A robot's wrist joint, 600 a year, needs a body that carries 54 N·m; heights count along the joint's axis from where the side port's axis crosses it. From below enter an 80 mm reducer with its cover plate, up to −18 mm, held by eight M3 screws on a 74 mm circle, and a 60 mm stator from −17 to 0. Above, a 48 mm brake ring rests at 1.5 mm, and boards 77 mm across, three M5 pillars (34.5 mm out) and three M3 standoffs (34 mm out) stand from 6.5 mm; two brake pivots reach 41.3 mm out. The sloping cap seals on a plane 24.8 mm up on the axis, rising 27° toward the port. The port's mouth, 56 mm out, takes a 74 × 8 mm spigot with a 3 mm key and twelve radial M4 screws, 4 mm in; both outer seams are 85 mm across, the lower one at −50 mm, where the next part turns. Cables run from port to boards, and the motor's wires rise to them from the stator, 29 mm out.

Two crossing barrels with a flowing joint between them would waste most of a solid block, so I sand cast the body in A356 and machine only the seats.

All seats for gear and motor are bored from below in steps: 80 mm up to −18 mm, then 60 mm up to 0. From above come a 79 mm chamber down to the deck at 6.5 mm, and the brake's recess down to 1.5 mm. This leaves a 1.5 mm ring between stator and brake, machined on both sides.

The barrel swells from 85 mm at the seam to 89 mm. The pivots reach past the chamber's wall, so two 14 mm scallops make room for them. The rim is milled on the 27° plane, with a low lip for the cap's seal.

The port has a 74 mm socket with a key slot. Behind it a cored pocket saves weight, and a 16 mm wide slot leads the cables up to the boards.

The part in build123d (millimetres):

```python
"""Small housing."""

import math
from types import SimpleNamespace
from build123d import *

PITCH = {2: 0.4, 3: 0.5, 4: 0.7, 5: 0.8, 6: 1, 8: 1.25, 10: 1.5}
LEAD_IN = 0.5
SLIP = 0.04  # the key's play in its slot
LOOSE = 0.1  # the lip's radius is this much over that of the seal's bore, which is stretched on


class Module(SimpleNamespace):
    """One size of joint. Z is its axis, toward the cap; X is the axis of its side port."""

    def __init__(self, **sizes):
        super().__init__(**sizes)
        self.gear_z = 3 - self.nose
        self.ring_z = self.gear_z + self.spline_h
        self.plate_z = self.gear_z + self.gear_h
        self.shoulder_z = self.plate_z + self.plate_t
        self.stator_z = self.shoulder_z + 1
        self.stator_top = self.stator_z + self.stator_h
        self.input_top = self.shoulder_z + self.input_l
        self.recess_z = self.deck - BRAKE_GAP
        self.neck_d = self.shaft_d - 2
        self.fork_y = self.pin_r + 3.8
        self.control_z = self.deck + LOW_STANDOFF
        self.power_z = self.control_z + BOARD_T + MID_STANDOFF
        self.board_top = self.power_z + BOARD_T
        self.boss_z = self.deck + self.pillar
        self.columns = [polar(self.column_r, a) for a in self.column_at]
        self.ring_holes = [polar(self.ring_pcd / 2, (k + 0.5) * 360 / self.ring_screws) for k in range(self.ring_screws)]
        self.spline_holes = [polar(self.spline_pcd / 2, SEAM_PITCH / 2 + k * 360 / self.spline_screws) for k in range(self.spline_screws)]

    def radius(self, z):
        """The barrel swells from the seam to its belly on one arc."""
        rise = self.belly_r - self.seam_r
        arc = (self.nose**2 + rise**2) / (2 * rise)
        return self.belly_r - arc + math.sqrt(arc**2 - z**2)


def polar(r, angle, *z):
    return (r * math.cos(math.radians(angle)), r * math.sin(math.radians(angle)), *z)


RUN_GAP = 0.5
BAND_T = 1
SEAM_PITCH = 22.5
SEAM_ANGLES = [SEAM_PITCH * k for k in range(16) if k % 4]
RIM_LIP = 1.2
TOWER_FOOT = -15
BOARD_T, LOW_STANDOFF, MID_STANDOFF, STUD = 1.6, 16, 8, 6
PILLAR_THREAD = 5
PILLAR_HOLE_DEPTH = 9
DISC_T = 2
FRICTION_T = 1
WAVE_H = 2
BRAKE_GAP = FRICTION_T + DISC_T + WAVE_H
HUB_ROOM = 4
EAR_ROOM, EAR_ROOM_R = 14, 34.8  # the small chamber is scalloped for the fork's pivots
HEAT_Y = -42
HEAT_SCREWS, HEAT_THREAD = [(x, HEAT_Y) for x in (-17, 17)], 9
LARGE = Module(
    name="Large", nose=71, port=75, top=76, seam_r=57, belly_r=59.5, band=9,
    rim=(29.7, 29.5), cap_edge=(38.1, 25), squeeze=0.7, ring_w=(2.5, 3.5), cap_wall=2.5, cap_round=7, badge_r=43,  # slanted faces: height on the axis, angle
    socket=100, spigot=10, screw=4, screw_at=5, wedge=(5, 8), key_l=10, head_bore=7.8,
    gear_d=110, gear_h=36, ring_pcd=102, spline_d=85, spline_h=11, spline_pcd=77, cup_d=63, hollow=29, ring_screws=12, spline_screws=16,  # size 25 strain-wave unit
    bearing=(35, 47), seal_d=42, hub_d=54, plate_t=4, input_l=12, o_rings=(66, 88),
    stator_d=85, stator_bore=52, stator_h=36, rotor_bore=42, shaft_d=30, tube=(20, 17), steady=(20, 27), steady_z=0.5,
    deck=17, chamber_r=54, tower_r=55, brake_r=31, pin_r=20, brake_at=0, lug=(14, 4.5), pivot=43, plunger=30, ear_angles=(), encoder_d=44.5, reader_r=18.4,
    column_r=49, column_at=(45, 135, 225, 315), pillar=52.5,
    standoffs=[(22, 42), (43, -22), (-22, 42), (-46, -13)], clip_post=LOW_STANDOFF,  # the first two carry the cable clips
    channel=(24, -12, 42, 46), lead_hole=(38, 24, 10), header_at=(33, -12),  # channel: width, from, to, floor
    plugs=[(42, 98), (33, 232), (26, 97), (36, 298), (20, 270), (36, 208)],  # radius, angle: power and data to tube and port, motor, brake
    brake_side=-1, leads={"motor": 125, "coax": 100, "brake": 18, "tube": (34, 30), "port": (70, 27)},  # free lengths of the wires
)
SMALL = Module(
    name="Small", nose=50, port=56, top=58, seam_r=42.5, belly_r=44.5, band=7,
    rim=(24.8, 27), cap_edge=(31.3, 22.5), squeeze=0.6, ring_w=(2.2, 2.8), cap_wall=2, cap_round=5.5, badge_r=29,
    socket=74, spigot=8, screw=3, screw_at=4, wedge=(4, 6), key_l=8, head_bore=6,
    gear_d=80, gear_h=26, ring_pcd=74, spline_d=60, spline_h=7.5, spline_pcd=54, cup_d=44, hollow=19, ring_screws=8, spline_screws=8,  # size 17 strain-wave unit
    bearing=(25, 37), seal_d=32, hub_d=41.5, plate_t=3, input_l=9, o_rings=(45, 62),
    stator_d=60, stator_bore=38, stator_h=17, rotor_bore=30, shaft_d=24, tube=(17, 14), steady=(17, 23), steady_z=-8,
    deck=6.5, chamber_r=39.5, tower_r=40.5, brake_r=24, pin_r=16.5, brake_at=-60, lug=(4.5, 4.5), pivot=33, plunger=25, ear_angles=(90, 150), encoder_d=34.5, reader_r=13.5,
    column_r=34.5, column_at=(60, 180, 300), pillar=45.5,
    standoffs=[polar(34, angle) for angle in (196, 316, 44)], clip_post=MID_STANDOFF,
    channel=(16, -9, 29, 32.5), lead_hole=(29, 32, 8), header_at=(25, -4),
    plugs=[(30, 238), (30, 270), (18, 228), (18, 275), (21, 40), (27, 84)],
    brake_side=1, leads={"motor": 80, "coax": 60, "brake": 18, "tube": (33, 22), "port": (33, 24)},
)
UP, DOWN = (Align.CENTER, Align.CENTER, Align.MIN), (Align.CENTER, Align.CENTER, Align.MAX)
CUT = Mode.SUBTRACT


def frame(origin, z, x=None):
    return Plane(origin, x_dir=x, z_dir=z).location


def outline(points, plane=Plane.XY):
    with BuildSketch(plane) as sketch:
        Polygon(*points, align=None)
    return sketch.sketch


def turned(points, mode=Mode.ADD):
    """Revolves a profile of (radius, z) about Z."""
    revolve(outline(points, Plane.XZ), Axis.Z, mode=mode)


def sleeve(outside, bore, z0, z1, mode=Mode.ADD):
    turned([(bore / 2, z0), (outside / 2, z0), (outside / 2, z1), (bore / 2, z1)], mode)


def drilled(places, d, depth):
    with Locations(*places):
        Cylinder(d / 2, depth, align=DOWN, mode=CUT)


def tapped(places, d, depth):
    """Blind threads, drilled three pitches deeper."""
    drilled(places, d, depth)
    drilled(places, d - PITCH[d], depth + 3 * PITCH[d])


def facing(points, z, way=1):
    return [frame((x, y, z), (0, 0, way), (1, 0, 0)) for x, y in points]


def radial(r, z, angles=SEAM_ANGLES):
    return [frame(polar(r, a, z), polar(1, a, 0), (0, 0, 1)) for a in angles]


def socket_profile(m, z=0):
    """The bore of a socket whose mouth looks up at z, from the mouth inward."""
    r = m.socket / 2
    return [(r + LEAD_IN, z), (r, z - LEAD_IN), (r, z - m.spigot - RUN_GAP)]


def key_slot(m):
    """Width and depth of the slot in a socket's rim."""
    return m.screw + SLIP, m.screw_at + m.screw / 2 + 0.3


def socket(m, mouth):
    """A link's end: the seat of the seam band, the bore for a spigot, the key's slot, and the threads of the seam's screws."""
    r, (width, depth) = m.seam_r - BAND_T, key_slot(m)
    with BuildPart(mode=Mode.PRIVATE) as bore:
        turned([(0, 0), *socket_profile(m), (0, -m.spigot - RUN_GAP)])
        Box(m.seam_r, width, depth, align=(Align.MIN, Align.CENTER, Align.MAX))
    with Locations(mouth):
        Cylinder(r, m.band, align=DOWN)
        add(bore.part, mode=CUT)
    drilled([mouth * place for place in radial(r + 0.1, -m.screw_at)], m.wedge[0], r - m.socket / 2 + 1)


def barrel(m, z0, z1, inset=0):
    with BuildPart(mode=Mode.PRIVATE) as body:
        with BuildSketch(Plane.XZ):
            with BuildLine():
                arc = ThreePointArc(*[(inset - m.radius(z), z) for z in (z0, (z0 + z1) / 2, z1)])
                Polyline(arc @ 1, (0, z1), (0, z0), arc @ 0)
            make_face()
        revolve(axis=Axis.Z)
    return body.part


def tee(m):
    """The barrel with its side port, which flows into it: lofted from the port's circle to a saddle on the barrel."""
    neck, rails = m.port - m.band, []
    for angle in range(90, 450, 6):
        c, s = polar(1, angle)
        swell = 1 + 0.11 * (2 * c * s) ** 2
        z = (m.seam_r + 3) * s * swell
        y = 0.99 * m.radius(z) * c * swell
        saddle, start = Vector(math.sqrt(m.radius(z) ** 2 - y * y), y, z), Vector(neck, m.seam_r * c, m.seam_r * s)
        normal = Vector(saddle.X, y, m.radius(z) * (m.radius(z - 0.5) - m.radius(z + 0.5)))
        rails.append((start, start - Vector((start - saddle).dot(normal) / normal.X, 0, 0), saddle))
    steps = list(range(len(rails) + 1))
    rows = [Wire([Edge.make_spline([a * (1 - t) ** 2 + b * 2 * t * (1 - t) + c * t * t for a, b, c in rails], periodic=True, parameters=steps)]) for t in (0, 0.25, 0.5, 0.75, 1)]
    blend = Shell.make_loft(rows).face()
    foot, mouth = [Wire([e]) for e in blend.edges().filter_by(lambda e: e.is_closed).sort_by(Axis.X)]
    *ends, side = barrel(m, RUN_GAP - m.nose, m.top).faces().sort_by(SortBy.AREA)
    for hole in (foot, Wire(foot.wrapped.Reversed())):
        if (pierced := side.make_holes([hole])).area < side.area:
            return Solid(Shell([*ends, pierced, blend, Face(mouth)])).fix()


def slanted(slant):
    height, angle = slant
    return Pos(0, 0, height) * Rot(0, -angle, 0)


def above(slant, draft=0):
    """All that lies over a slanted face, which falls by the draft to both sides."""
    fall = 100 * math.tan(math.radians(draft))
    ridge = [(0, 0)] if draft else []
    plane = Plane(slanted(slant) * Plane.YZ.location)
    return extrude(outline([(-100, -fall), *ridge, (100, -fall), (100, 150), (-100, 150)], plane), 150, both=True, mode=Mode.PRIVATE)


def rim_oval(m, radius, shift=0):
    """Where a round body, whose radius is given for each height, meets the rim's plane: twelve arcs in that plane."""
    (height, angle), points = m.rim, []
    run, rise = polar(1, angle)
    for c, s in (polar(1, a) for a in range(15, 390, 15)):
        r = radius(height + m.chamber_r * c * rise / run)
        points.append(((r * c + shift) / run, r * s))
    with BuildSketch(mode=Mode.PRIVATE) as oval:
        with BuildLine():
            for k in range(0, 24, 2):
                ThreePointArc(*points[k:k + 3])
        make_face()
    return oval.sketch


def ring_bore(m):
    """The cap ring's mean width, and how far its bore lies toward the port, where the ring is low and narrow."""
    narrow, wide = m.ring_w
    return (wide + narrow) / 2, (wide - narrow) / 2


def lip_sketch(m):
    width, shift = ring_bore(m)
    return slanted(m.rim) * rim_oval(m, lambda z: m.radius(z) - width + LOOSE, shift + polar(RIM_LIP / 2, m.rim[1])[1])


def housing_skin(m, rim, draft=0):
    """The tee up to a slanted rim; on the low side the deck stands on a tower."""
    with BuildPart(mode=Mode.PRIVATE) as skin:
        add(tee(m))
        add(above(rim, draft), mode=CUT)
        sleeve(2 * m.tower_r, 0, TOWER_FOOT, m.deck)
    return skin.part


def housing_bores(m):
    """From the output end: reducer seat, stator seat and web. From the cap end: chamber, deck and brake recess."""
    gear, stator, web, mouth = m.gear_d / 2, m.stator_d / 2, m.pin_r + HUB_ROOM, RUN_GAP - m.nose
    front = [(gear + LEAD_IN, mouth), (gear, mouth + LEAD_IN), (gear, m.shoulder_z), (stator + LEAD_IN, m.shoulder_z), (stator, m.shoulder_z + LEAD_IN),
             (stator, m.stator_top), (web, m.stator_top), (web, m.recess_z)]
    rear = [(m.chamber_r, m.top), (m.chamber_r, m.deck), (m.brake_r + 0.2, m.deck), (m.brake_r + 0.2, m.recess_z)]
    return front, rear


def port_pocket(m, length):
    """The cored room behind the port's socket, down to the wall round reducer and stator."""
    with BuildPart(mode=Mode.PRIVATE) as pocket:
        with Locations(frame((m.port / 2, 0, 0), (1, 0, 0))):
            Cone(m.socket / 2 - 7, m.socket / 2 - 5, length - m.port / 2, align=UP)
        Cylinder(m.belly_r - 0.5, 200, rotation=(0, 0, 180), mode=CUT)
        fillet(pocket.edges().filter_by(GeomType.BSPLINE), 2)
    return pocket.part


def deck_holes(m):
    """Places, thread and depth for the pillars, the boards' standoffs and the heat block."""
    groups = [(m.columns, PILLAR_THREAD, PILLAR_HOLE_DEPTH), (m.standoffs, 3, STUD + 0.5)] + [(HEAT_SCREWS, 3, HEAT_THREAD)] * (m is LARGE)
    return [(facing(points, m.deck), d, depth) for points, d, depth in groups]


m = SMALL

front, rear = housing_bores(m)
width, low, high, floor = m.channel
lead_r, lead_at, lead_d = m.lead_hole
with BuildPart() as part:
    add(housing_skin(m, m.rim))
    extrude(lip_sketch(m), RIM_LIP, both=True)
    socket(m, frame((m.port, 0, 0), (1, 0, 0), (0, 0, 1)))
    add(port_pocket(m, m.port + 30), mode=CUT)
    turned([(0, front[0][1]), *front, *rear[::-1], (0, m.top)], CUT)
    with BuildSketch(Plane.YZ.offset(floor)):  # cable way from the port to the boards
        with Locations((0, (low + high) / 2)):
            SlotOverall(high - low, width, rotation=90)
    extrude(amount=m.port - floor, mode=CUT)
    drilled([polar(lead_r, lead_at, m.deck)], lead_d, m.deck - m.stator_top + 1)
    for angle in m.ear_angles:
        drilled([polar(EAR_ROOM_R, angle, m.top)], EAR_ROOM, m.top - m.deck)
    tapped(facing(m.ring_holes, m.shoulder_z, -1), m.screw, 3 * m.screw + 0.5)
    for group in deck_holes(m):
        tapped(*group)

result = part.part
```
